In the hub of a large shaft-digging machine, each of the five legs pushes up on the outer wall while the load hangs from an inner wall. Two ribs per leg carry the force between them; design that rib. Ten are needed a year.

Measured from the hub's axis, with x along the leg:
- the inner wall's outer face is at radius 2,130 mm, the outer wall's inner face at 3,020 mm;
- the rib runs parallel to x, with its near face 475 mm to the side;
- floor and deck are 990 mm apart, and both are welded to it.

The worst leg brings 1,010 kN, shared by its two ribs. The hub floods and drains each time the machine goes down or up, so water should be able to pass the rib. Water below an opening in it, and air above, get out by drains in the floor and by gaps in the inner wall from floor to deck; both lie on either side of the rib.

Each rib takes 505 kN as shear, so a flat plate on edge over the full 990 mm is the direct answer. It is torch-cut from 30 mm S355.

A hole of 400 mm in the middle lets water through. It sits at half height, where bending stress is lowest. The section left above and below is 590 × 30 mm, so the mean shear is 29 MPa.

Both walls are curved and the rib does not point at the hub's axis, so a close fit would need slanted ends. I keep the ends square and make the plate 901 mm long. One edge of each end then touches its wall, and the other stands 5 to 7 mm off, which the weld fills. A plain rectangle also fits on either side of the leg.

The part in CadQuery (millimetres):

```python
"""Hub rib, drawn lying flat: x runs outward from its inner end, which is at x = 2,076 mm from the hub's axis; y runs up from half height, and z through the thickness."""

import math
import cadquery as cq

ROOT_GAP = 0.2  # across the nibs of a welded seat; a quarter of it is left at each end of the rib, where its edge meets the wall
LEG_DEPTH = 1050
LEG_T = 30
WEB_H = LEG_DEPTH - 2 * LEG_T
HUB_R = 3050
HUB_WALL_T = 30
HOSE_HOLE_D = 200
DECK_IN = 2100
RIB_T = 30
RIB_OFF = 475


def rib_from():
    return math.sqrt((DECK_IN + HUB_WALL_T + ROOT_GAP / 4) ** 2 - RIB_OFF ** 2)


def rib_length():
    return math.sqrt((HUB_R - HUB_WALL_T - ROOT_GAP / 4) ** 2 - (RIB_OFF + RIB_T) ** 2) - rib_from()


result = (
    cq.Workplane("XY")
    .box(rib_length(), WEB_H, RIB_T, centered=(False, True, False))
    .faces(">Z")
    .workplane(centerOption="CenterOfBoundBox")
    .hole(2 * HOSE_HOLE_D)
)
```
